On a delivery robot's front, a black band hangs 1 mm above the shell and lifts off with the roof; wind drives rain through that seam, and at each front corner something must turn the water back (600 a year). In plan the outer skin is a bow of 700 mm radius, rounded at 55 mm into straight sides 270 mm from the centre plane; the ASA shell is 3 mm thick and the band 2 mm, with the band's lower edge 772 mm above the floor in front and 796 mm at the side. Inside the shell an ASA rib has its top at 775 mm, a lens reaches down to 806 mm just behind the band, a camera housing ends 76 mm from the centre plane, and the shell ends 96 mm behind the bow's foremost point.

The water needs an upstand behind the seam that never touches the band. A 2 mm strip in line with the shell's inner face does that: it starts 3 mm inside the skin, so the band's inner face passes it with 1 mm to spare.

It stands on the rib at 775 mm and ends at 801 mm. That is 5 mm above the band's edge at the side, where the edge is highest, and 5 mm below the lens. It begins 79 mm along the bow, clear of the camera housing, and runs about 226 mm round the corner to the shell's end.

ASA bonds to shell and rib and grows with them. The strip is laser cut and bent hot over a form, which needs no mould. With one height and plain edges, the same piece turned upside down fits the other corner.

The part in FreeCAD (millimetres):

```python
"""Front lap."""

import math
import FreeCAD as App
import Part
from FreeCAD import Vector

HALF_W, FRONT_Y = 270, -486
BOW_R, FRONT_R = 700, 55
WALL = 3
FRONT_SEAM_Y = -390
SPLICE_T = 2
LAP_TOP = 801
BEZEL_W = 152
RIB_T = 10
FRONT_RIB_Z = 765


def around(centre, radius, angle, z):
    """A place on a circle, angle from its frontmost point towards +x."""
    return Vector(centre.x + radius * math.sin(angle), centre.y - radius * math.cos(angle), z)


def plan(grow, arc, y, z):
    """The body's outline at the left front corner, from arc along the bow back to y."""
    bow = Vector(0, FRONT_Y + BOW_R, 0)
    start = arc / BOW_R
    tangent = math.asin((HALF_W - FRONT_R) / (BOW_R - FRONT_R))
    corner = around(bow, BOW_R - FRONT_R, tangent, 0)
    bow_r, corner_r = BOW_R + grow, FRONT_R + grow

    p1 = around(bow, bow_r, start, z)
    p2 = around(bow, bow_r, (start + tangent) / 2, z)
    p3 = around(bow, bow_r, tangent, z)
    p4 = around(corner, corner_r, (tangent + math.pi / 2) / 2, z)
    p5 = Vector(HALF_W + grow, corner.y, z)
    p6 = Vector(HALF_W + grow, y, z)
    edges = [
        Part.Arc(p1, p2, p3).toShape(),
        Part.Arc(p3, p4, p5).toShape(),
        Part.LineSegment(p5, p6).toShape(),
    ]
    return edges, p1, p6


def wall(outer, inner, arc, y, z):
    """The strip between two insets of the body's outline."""
    outer_edges, outer_start, outer_end = plan(-outer, arc, y, z)
    inner_edges, inner_start, inner_end = plan(-inner, arc, y, z)
    rear = Part.LineSegment(outer_end, inner_end).toShape()
    front = Part.LineSegment(inner_start, outer_start).toShape()
    return Part.Face(Part.Wire(outer_edges + [rear] + inner_edges[::-1] + [front]))


z0 = FRONT_RIB_Z + RIB_T
lap = wall(WALL, WALL + SPLICE_T, BEZEL_W / 2 + 3, FRONT_SEAM_Y, z0).extrude(Vector(0, 0, LAP_TOP - z0))

result = lap
Part.show(result)
```
